Two belt-driven carriages in a fraction collector each need a piece that grips the belt and trips the home sensor. One design must serve both, at 600 a year.

Set the datum on the carriage's flat underside, midway between the two belt runs, with x along the belt. The base plate lies 10 mm below. The belt is endless, 6 mm wide with 2 mm tooth pitch; its teeth face inward. The backing of the driven run lies from y 6.1 to 6.75 and its edges at z −8 and −2. The other run, at y −6.1, must pass freely. The carriage has two screw holes at x ±7, y 0, used from above.

At the home end, the sensor's beam crosses at x −21. Its slot is 3 mm wide, centred on y 0, and its floor is at z −7.5.

Peak belt pull is 65 N. The belt is already round its pulleys when the carriage goes on.

The piece needs ribs under a millimetre thick, a thin vane and a groove, at 600 a year. Powder-printed PA12 makes them together without a mould.

Since the belt is already in place, the groove is open at the bottom, for the clamp to drop over it. It is 0.85 mm wide, 0.2 mm more than the belt's backing, and has this play on its outer side only. Eleven pockets at 2 mm pitch take the teeth, so peak pull is 65/11 = 6 N a tooth, and the grip does not depend on friction.

The pockets, at 1.3 mm, are 0.2 mm wider than the teeth too, which leaves ribs of 0.7 mm. Powder printing strays by about 0.2 mm, so with a groove of 0.65 mm and pockets of 1.1 mm a tight clamp would not go over the belt. Even a groove printed 0.2 mm too wide keeps 0.35 mm of each 0.75 mm high tooth in its pocket. The carriage can shift by 0.2 mm along the belt, which is little beside the mouth of a collecting tube.

The body is 24 mm long and ends 1 mm above the base plate. On the far side it stops at y −4, about 2 mm short of the other run's backing, which leaves room for that run's teeth.

The vane is 1.4 mm thick, so it has 0.8 mm each side in the sensor. It reaches x −24, 3 mm past the beam, and stays 1.5 mm above the slot's floor.

Two 2.3 mm holes take thread-forming screws, which saves inserts.

The part in CadQuery (millimetres):

```python
"""Belt clamp. Hangs under a carriage; its ribs lie between the teeth of one run of the belt, and its vane trips the home sensor."""

import cadquery as cq

PILOT_HOLE = 2.3
GUIDE_H = 10
PULLEY_D = 12.2
BELT_T = 0.65
BELT_W = 6
BELT_RISE = 2
BELT_PLAY = 0.2  # as much as powder printing strays

CLAMP_SCREWS = [(-7, 0), (7, 0)]

low, inside = 1 - GUIDE_H, PULLEY_D / 2
groove_h = BELT_RISE + BELT_W + 0.5 - GUIDE_H - low

body = cq.Workplane("XY", origin=(0, -4, low)).box(
    24, inside + 3.5 + 4, -low, centered=(True, False, False)
)
vane = cq.Workplane("XY", origin=(-24, 0, low + 3)).box(
    12, 1.4, -(low + 3), centered=(False, True, False)
)
belt = cq.Workplane("XY", origin=(0, inside, low)).box(
    26, BELT_T + BELT_PLAY, groove_h, centered=(True, False, False)
)
teeth = (
    cq.Workplane("XY", origin=(0, inside - 0.8, low))
    .rarray(2, 1, 11, 1)
    .box(1.1 + BELT_PLAY, 0.8, groove_h, centered=(True, False, False))
)

result = (
    body.union(vane)
    .cut(belt)
    .cut(teeth)
    .faces(">Z")
    .workplane(origin=(0, 0, 0))
    .pushPoints(CLAMP_SCREWS)
    .hole(PILOT_HOLE, GUIDE_H)
)
```
